This flexible lip closes most of the gap between a sweeper's suction mouth and the road, and still lets litter in.

Heights are from the road, widths from the middle of the mouth.
- It hangs on the front of an upright steel flap, 554 mm wide and flat from 50 to 81 mm high.
- Five M5 screws hold it, 64 mm high and 125 mm apart, the third in the middle. A steel strip clamps it from 52 to 76 mm.
- Grit, leaves and paper must pass under it through a 20 mm gap.
- Thicker litter must push through at one place without opening the rest.
- The gap must be adjustable by 5 mm up and down, for wear.
- Suction presses on it with about 0.4 kPa.
- Wet, gritty road. 100 a year.

Litter has to bend it and the suction must not, so thickness is the main choice. The free part hangs 30 mm below the flap's steel edge. With natural rubber of about 3 MPa modulus, 0.4 kPa bends a 3 mm sheet by about 6 mm at its tip. At 2 mm it would be about 20 mm, and the lip would fold in. Natural rubber also stands up well to grit.

Thirteen slits, 2 mm wide and 40 mm apart, divide the free part into fourteen fingers. A piece of litter then lifts one or two of them while the others keep the gap closed. The slits stop at 50 mm, level with the steel edge, and have round ends so that they don't tear on.

The screws pass through upright slots of 6 x 16 mm, which give the 5 mm of adjustment each way. The sheet is 554 x 60 mm and is cut complete on the laser, so a change to the slits costs no tool.

CAD program (build123d, mm):

```python
"""Flap curtain. Grit, leaves and paper pass under it, and thicker litter bends its fingers back. Its slots set its gap."""

import math
from build123d import *

MOUTH_W = 558
MOUTH_LIP = 50
FLAP_W = MOUTH_W - 4
CURTAIN_T, CURTAIN_Z, CURTAIN_SLITS, SLIT_W, SLIT_PITCH, CURTAIN_PITCH = 3, (20, 80), 13, 2, 40, 125
RUBBER_SCREW_Z = 64


def outline(corners, grow=0):
    """A face through (u, v) or (u, v, corner radius), grown all round by `grow`."""
    spots = [Vector(c[0], c[1]) for c in corners]
    hand = math.copysign(1, sum(a.cross(b).Z for a, b in zip(spots, spots[1:] + spots[:1])))
    stops = []
    for k, corner in enumerate(corners):
        into, out = (spots[k] - spots[k - 1]).normalized(), (spots[(k + 1) % len(spots)] - spots[k]).normalized()
        turn = math.atan2(into.cross(out).Z, into.dot(out)) * hand
        outward = (into + out).normalized().cross(Vector(0, 0, hand))
        tip = spots[k] + outward * grow / math.cos(turn / 2)
        r = corner[2] + grow * math.copysign(1, turn) if len(corner) > 2 else 0
        reach = r * abs(math.tan(turn / 2))
        stops.append((tip - into * reach, tip - outward * math.copysign(r, turn) * (1 / math.cos(turn / 2) - 1), tip + out * reach) if r > 0 else (tip,))
    edges = []
    for before, here in zip(stops[-1:] + stops, stops):
        edges += [Edge.make_line(before[-1], here[0])] if (before[-1] - here[0]).length > 1e-6 else []
        edges += [Edge.make_three_point_arc(*here)] if len(here) > 1 else []
    face = Face(Wire(edges))
    return face if face.normal_at().Z > 0 else -face


def window(u0, u1, v0, v1, r=5):
    return outline([(u0, v0, r), (u1, v0, r), (u1, v1, r), (u0, v1, r)])


CURTAIN_HOLES = [Pos(k * CURTAIN_PITCH, RUBBER_SCREW_Z) for k in range(-2, 3)]

low, high = CURTAIN_Z
with BuildPart() as curtain:
    with BuildSketch():
        add(window(-FLAP_W / 2, FLAP_W / 2, low, high, 3))
        with Locations((0, low)), GridLocations(SLIT_PITCH, 0, CURTAIN_SLITS, 1):
            SlotOverall(2 * (MOUTH_LIP - low), SLIT_W, rotation=90, mode=Mode.SUBTRACT)
        with Locations(CURTAIN_HOLES):
            SlotCenterToCenter(10, 6, rotation=90, mode=Mode.SUBTRACT)
    extrude(amount=CURTAIN_T)

result = curtain.part
```
